- Connects a universal joint to the top of a thin tube in a robot's telescopic tool shaft. One per robot, 150 a year.
- Datum: shaft axis and the lower end of the joint's hub.
- Joint: 16 mm bore, 15 mm usable depth, 6 mm cross pin 8 mm above the datum. Its hub, 36 mm across, is slit and clamped by a screw, which holds 31 N m by friction; the pin sets the phase.
- Tube: aluminium, 40 mm outside, bored to 37.3 mm for 17 mm. Its end is 3 mm below the datum. Two opposite 3.2 mm holes for M3 screws, 6 mm from that end, are in line with the cross pin.
- An inner shaft, 13 mm in diameter, slides up the tube. In the worst overrun its tip comes to 5 mm below the datum.
- The cross pins at the two ends of the whole shaft must be set in phase.
- Loads: 18.3 N m peak torque, 4 kN upward blow.
- Light, as it swings with the tool.

The tube's wall is only 1.35 mm where it is bored, so I spread the torque by bonding the plug over its whole 16 mm spigot. Bond shear is 18 300 / (π × 37.2² × 16 / 2) = 0.5 MPa. Two M3 threads let small screws set the phase while the bond cures.

The axial blow must not load the bond. A collar 40 mm across and 3 mm thick sits on the tube's end and takes it: 4 kN on 164 mm² is 24 MPa.

A pocket 16 mm wide and 15 mm deep lets the inner shaft rise into the plug and stops 1 mm beyond its highest tip. Above it a solid stub fills the joint's bore and is cross-drilled for the pin. Turned 6061-T6 keeps it light, and it is anodised black.

The part in CadQuery (millimetres):

```python
"""Tube plug. z from the end of the joint's hub. The pocket clears the inner shaft in its worst overrun."""

import cadquery as cq

PITCH = {3: 0.5, 4: 0.7, 5: 0.8, 6: 1, 8: 1.25, 10: 1.5}
TAP_DRILL = {3: 2.5, 4: 3.3, 5: 4.2, 6: 5, 8: 6.8, 10: 8.5}
LEAD_IN = 0.5  # chamfer at bores and spigots
FIT = 0.03  # a pilot is this much under its bore
BOND = 0.1
UPPER = dict(d=32, bore=16, stub=15, pin=6, pin_at=8)  # universal joints after DIN 808 W, with clamp hubs
TUBE_D = 40
TUBE_SEAT = 37.3
PLUG_COLLAR = 3
PLUG_SPIGOT = 16
PLUG_POCKET_D = 16
PLUG_POCKET = 15
PLUG_SCREW_AT = 6


def tapped(plane, m, depth):
    """A blind thread at its major diameter, with the tap drill three pitches deeper."""
    thread = cq.Workplane(plane).circle(m / 2).extrude(-depth)
    drill = cq.Workplane(plane).circle(TAP_DRILL[m] / 2).extrude(-(depth + 3 * PITCH[m]))
    return thread.union(drill)


def tube_screws(r, *heights):
    """Pairs of places that look outward along y."""
    return [cq.Plane(origin=(0, side * r, z), xDir=(1, 0, 0), normal=(0, side, 0)) for z in heights for side in (-1, 1)]


top, end = UPPER["stub"], -PLUG_COLLAR - PLUG_SPIGOT
r, spigot = (UPPER["bore"] - FIT) / 2, (TUBE_SEAT - BOND) / 2

plug = (
    cq.Workplane("XZ")
    .polyline([
        (0, top), (r - 1, top), (r, top - 1), (r, 0),
        (TUBE_D / 2, 0), (TUBE_D / 2, -PLUG_COLLAR), (spigot, -PLUG_COLLAR),
        (spigot, end + LEAD_IN), (spigot - LEAD_IN, end), (0, end),
    ])
    .close()
    .revolve(360, (0, 0), (0, 1))
)
pocket = cq.Workplane("XY", origin=(0, 0, end)).circle(PLUG_POCKET_D / 2).extrude(PLUG_POCKET)
pin = cq.Workplane("XZ", origin=(0, 0, UPPER["pin_at"])).circle(UPPER["pin"] / 2).extrude(UPPER["d"] / 2, both=True)
plug = plug.cut(pocket).cut(pin)
for place in tube_screws(spigot, -PLUG_COLLAR - PLUG_SCREW_AT):
    plug = plug.cut(tapped(place, 3, 7))

result = plug
```
